The copper body of an electron-beam source gets hot from its filament, which takes up to 12 V × 40 A = 480 W. Two water tubes already pass below the body on their way to the crucible hearth. This part must lead the body's heat into them; assume all 480 W.

Measure down from the body's flat underside, and sideways from its centre line. Both tubes are 6.35 mm across and run straight from front to back, one 8 mm left and 21 mm down, the other 8 mm right and 37 mm down. A 6 mm support plate lies against the underside; its opening for this part is 46 mm wide and 32 mm from front to back. Centred in that opening, the body has four M4 holes, 33 mm apart across and 18 mm along. The chamber floor is 73 mm down.

It works in high vacuum, so no joint may hold water or trap dirt. Build rate: 20 a year.

Heat has to cross from a flat face to two round tubes, and in vacuum it passes poorly over any gap. So the part is one solid block, brazed round both tubes and screwed hard against the body. It is milled from oxygen-free copper, which conducts well, brazes cleanly and gives off little gas.

The block measures 44 × 30 mm, which leaves 1 mm all round in the plate's opening. Over the 21 mm to the upper tube, 480 W need 480 × 0.021 / (390 × 0.00132) = 20 K if that tube takes it all, and 480 × ln(44 / (π × 6.4)) / (2π × 390 × 0.03) = 5 K more where the heat crowds in round its hole: 25 K in the copper. A height of 42 mm also encloses the lower tube, with 1.8 mm of copper under its hole.

The tube holes are 6.4 mm, a gap of 0.05 mm on the diameter for the braze to fill. Four 4.5 mm holes run the full height for long M4 screws from below. They pass the tube holes with 3 mm of copper between.

The model, in CadQuery:

```python
"""Gun cooler. Brazed round both water tubes and screwed under the gun's body, it carries off the body's heat. Its top lies on z = 0, against the body's underside, and the centre of the plate's opening at y = 75; the heights in GUN_PLATE_Z and WATER_WAYS count from the room's floor."""

import cadquery as cq

CLEAR = {3: 3.4, 4: 4.5, 5: 5.5, 6: 6.6, 8: 9, 10: 11, 12: 13.5, 16: 17.5}
GUN_PLATE_Z = 866
GUN_PLATE_T = 6
GUN_Z = GUN_PLATE_Z + GUN_PLATE_T
WATER_WAYS = [(-8, 851), (8, 835)]
COOLER_W, COOLER_YS, COOLER_H = 44, (60, 90), 42

length = COOLER_YS[1] - COOLER_YS[0]
middle = sum(COOLER_YS) / 2

cooler = (
    cq.Workplane("XY", origin=(0, middle, -COOLER_H))
    .box(COOLER_W, length, COOLER_H, centered=(True, True, False))
    .edges("|Z")
    .fillet(3)
    # water tubes
    .copyWorkplane(cq.Workplane("XZ", origin=(0, COOLER_YS[0], 0)))
    .pushPoints([(x, z - GUN_Z) for x, z in WATER_WAYS])
    .hole(6.4)
    # cooler screws
    .copyWorkplane(cq.Workplane("XY", origin=(0, middle, 0)))
    .rarray(COOLER_W - 11, length - 12, 2, 2)
    .hole(CLEAR[4])
)

result = cooler
```
